- A silicone collar is buttoned over a hard insert, and this piece must bind it there so that it can't spread and slip off under a 30 N pull.
- Collar at the binding place: D-shaped, 17.5 wide and 18 deep, in a groove 1.2 high. The arc has a radius of 8.75 about a centre 9.25 from the flat. The two corners at the flat are rounded to 3.75.
- It goes on from the collar's top, which is 16.4 wide and grows to 18 before the groove.
- Round it is a plastic socket, also D-shaped, 20.4 wide and 20.9 deep, with its flat 1.45 outside the groove's. It must not touch the socket's wall.
- Juice and wash water may reach it, and no edge may cut the silicone.
- 800 are needed a year, with no tool to be paid for.

A closed ring can't open under load and needs no fastener, and the tapered collar lets it slide on. I make its opening 17 × 17.5 mm, which is 0.25 mm smaller all round than the groove, so it grips the silicone.

The band is 1.4 mm wide. That brings the outside to 19.8 × 20.3 mm and leaves at least 0.3 mm to the socket all round. The thickness of 1.2 mm fills the groove.

As the ring is flat and D-shaped, laser cutting from 1.2 mm sheet gives the whole form without a tool. Stainless 304 stands the wash water. Tumbling rounds the cut edges so that they don't nick the collar, and the ring is then passivated.

CAD program (CadQuery, mm):

```python
"""Collar ring. Binds the finger's collar onto the root insert.
The flat of the collar's groove lies at x = -8.25, and the ring's underside at z = 0"""

import cadquery as cq

d_centre = 1
collar_radius, collar_back, collar_corner = 9, -8.5, 4
ring_thickness, ring_width = 1.2, 1.4
ring_groove, ring_squeeze = 0.25, 0.25
ring_bore = -ring_groove - ring_squeeze


def d_outline(radius, back, corner, centre=d_centre):
    """A D, its flat toward -X."""
    return (
        cq.Workplane("XY")
        .moveTo(centre, radius)
        .lineTo(back + corner, radius)
        .tangentArcPoint((back, radius - corner), relative=False)
        .lineTo(back, corner - radius)
        .tangentArcPoint((back + corner, -radius), relative=False)
        .lineTo(centre, -radius)
        .threePointArc((centre + radius, 0), (centre, radius))
        .close()
    )


def collar_outline(grow=0):
    """The finger's collar, or an outline parallel to it."""
    return d_outline(collar_radius + grow, collar_back - grow, collar_corner + grow)


ring = (
    collar_outline(ring_bore + ring_width)
    .extrude(ring_thickness)
    .cut(collar_outline(ring_bore).extrude(ring_thickness))
)

result = ring
```
